Inside an electric cylinder, this part links ball nut and hollow rod, guides both in the barrel and stops them turning. z = 0 is the face on the nut's flange, angles from the key.

- Nut: body 28 mm, 47 long; six M5 screws on a 38 mm circle at 45°, 90°, 135°, 225°, 270° and 315°, 10 deep. A 16 mm screw passes through.
- Rod: 31.5 mm, foot at z = 93, M30 × 1.5 over its first 21 mm, plain from 24.5.
- Barrel: 56 mm bore with a steel key 7.94 mm wide, reaching in to 22.65 mm from the axis.
- End stop: at z = 583 with the cylinder retracted, to be met after 450 mm of stroke.
- Limit switches in the barrel at 180° sense a 10 × 3 mm magnet at z = 66.

Force 5.9 kN both ways, torque 11 N m, 133 mm/s, greased. 240 a year.

The piston is 583 − 450 = 133 mm long, so the stop is met at full stroke, and that length also spreads the guiding. It is turned from 6061-T6: light, and not magnetic, so the switches see the magnet.

The body is 55 mm and must not touch the barrel. Two 15 mm wide grooves near the ends hold plastic wear rings that run on the bore, about 106 mm apart.

The nut's body sits in a 28.03 mm bore. The rod screws in over 16 mm of thread, about 8 MPa of shear at 5.9 kN, and a plain 31.56 mm seat above the thread keeps it in line.

A keyway 8.05 mm wide runs the full length, with 0.11 mm play on the key. The torque makes about 450 N there, under 1 MPa over the flank. Sliding on steel would still wear soft aluminium, so the piston is hard anodised. The magnet lies in a pocket 3.5 mm deep, opposite the key.

The model, in CadQuery:

```python
"""Piston."""

import math
import cadquery as cq

PITCH = {3: 0.5, 4: 0.7, 5: 0.8, 6: 1}
RUN_OUT = 3  # pitches that a blind hole is drilled past its thread
LEAD_IN = 0.5
STROKE = 450  # what the barrel has room for
SLIP = 0.06  # play of a pilot
CASE_Z = 50
CASE_H = 54
PLATE_Z, PLATE_T = CASE_Z + CASE_H, 12
REAR_Z = PLATE_Z + PLATE_T
REAR_H = 29
REAR_SPIGOT = 12
BARREL_Z = REAR_Z + REAR_H
BARREL_L = 631
BORE = 56
BORE_PLAY = 0.15
FRONT_Z = BARREL_Z + BARREL_L
FRONT_SPIGOT = 10
BUMPER_T = 8
NUT_Z = BARREL_Z + REAR_SPIGOT + BUMPER_T
NUT_D = 28
NUT_L = 57
NUT_FLANGE_T = 10
NUT_SCREWS = 38
NUT_THREAD = 12
NUT_ANGLES = (45, 90, 135, 225, 270, 315)  # DIN 69051 flange, form B
PISTON_Z = NUT_Z + NUT_FLANGE_T
PISTON_L = FRONT_Z - FRONT_SPIGOT - BUMPER_T - STROKE - PISTON_Z
PISTON_D, PISTON_THROAT, PISTON_SOCKET, PISTON_PILOT = 55, 23, 40, 18
RING_W = 15
RING_T = 1.5
RING_LAND = 6
RING_SEAT = BORE - BORE_PLAY - 2 * RING_T
RINGS = (RING_LAND, PISTON_L - RING_LAND - RING_W)
KEYWAY_W, KEYWAY_FLOOR = 8.05, 22.2
MAGNET_T = 3
MAGNET_HOLE = 10.1
MAGNET_Z = 66
ROD_D = 31.5
ROD_THREAD = 30


def polar(r, degrees):
    return r * math.cos(math.radians(degrees)), r * math.sin(math.radians(degrees))


NUT_HOLES = [polar(NUT_SCREWS / 2, a) for a in NUT_ANGLES]


def turned(*points):
    """A round piece, from the (diameter, z) corners of its half section."""
    return (
        cq.Workplane("XZ")
        .polyline([(d / 2, z) for d, z in points])
        .close()
        .revolve(360, (0, 0, 0), (0, 1, 0))
    )


def tapped(points, d, depth):
    """A blind metric thread up from each point, with its drilled run-out."""
    thread = cq.Workplane("XY").pushPoints(points).circle(d / 2).extrude(depth)
    drill = cq.Workplane("XY").pushPoints(points).circle((d - PITCH[d]) / 2).extrude(depth + RUN_OUT * PITCH[d])
    return thread.union(drill)


def groove(d, z, width, reach=8):
    """A groove that goes down to diameter d (up to it, with a negative reach)."""
    return turned((d, z), (d + reach, z), (d + reach, z + width), (d, z + width))


PISTON_OUTSIDE = [(PISTON_D - 2, 0), (PISTON_D, 1), (PISTON_D, PISTON_L - 1), (PISTON_D - 2, PISTON_L)]
NUT_SEAT_D, NUT_SEAT_L = NUT_D + 0.03, NUT_L - NUT_FLANGE_T + 1
ROD_SEAT_D, ROD_SEAT_Z = ROD_D + SLIP, PISTON_L - PISTON_SOCKET
PISTON_INSIDE = [(ROD_SEAT_D + 1, PISTON_L), (ROD_SEAT_D, PISTON_L - LEAD_IN), (ROD_SEAT_D, PISTON_L - PISTON_PILOT - 2), (ROD_THREAD, PISTON_L - PISTON_PILOT - 2),
                 (ROD_THREAD, ROD_SEAT_Z), (PISTON_THROAT, ROD_SEAT_Z), (PISTON_THROAT, NUT_SEAT_L), (NUT_SEAT_D, NUT_SEAT_L), (NUT_SEAT_D, LEAD_IN), (NUT_SEAT_D + 1, 0)]
PISTON_RELIEF = (ROD_THREAD + 0.5, ROD_SEAT_Z, 4)
MAGNET_FLOOR = PISTON_D / 2 - MAGNET_T - 0.5

part = turned(*PISTON_OUTSIDE, *PISTON_INSIDE).cut(groove(*PISTON_RELIEF, reach=-2))
for z in RINGS:
    part = part.cut(groove(RING_SEAT, z, RING_W))

keyway = cq.Workplane("XY", origin=(KEYWAY_FLOOR, 0, 0)).box(PISTON_D, KEYWAY_W, PISTON_L, centered=(False, True, False))
magnet = cq.Workplane("YZ", origin=(-MAGNET_FLOOR, 0, MAGNET_Z)).circle(MAGNET_HOLE / 2).extrude(-2 * MAGNET_T)

result = part.cut(keyway).cut(magnet).cut(tapped(NUT_HOLES, 5, NUT_THREAD))
```
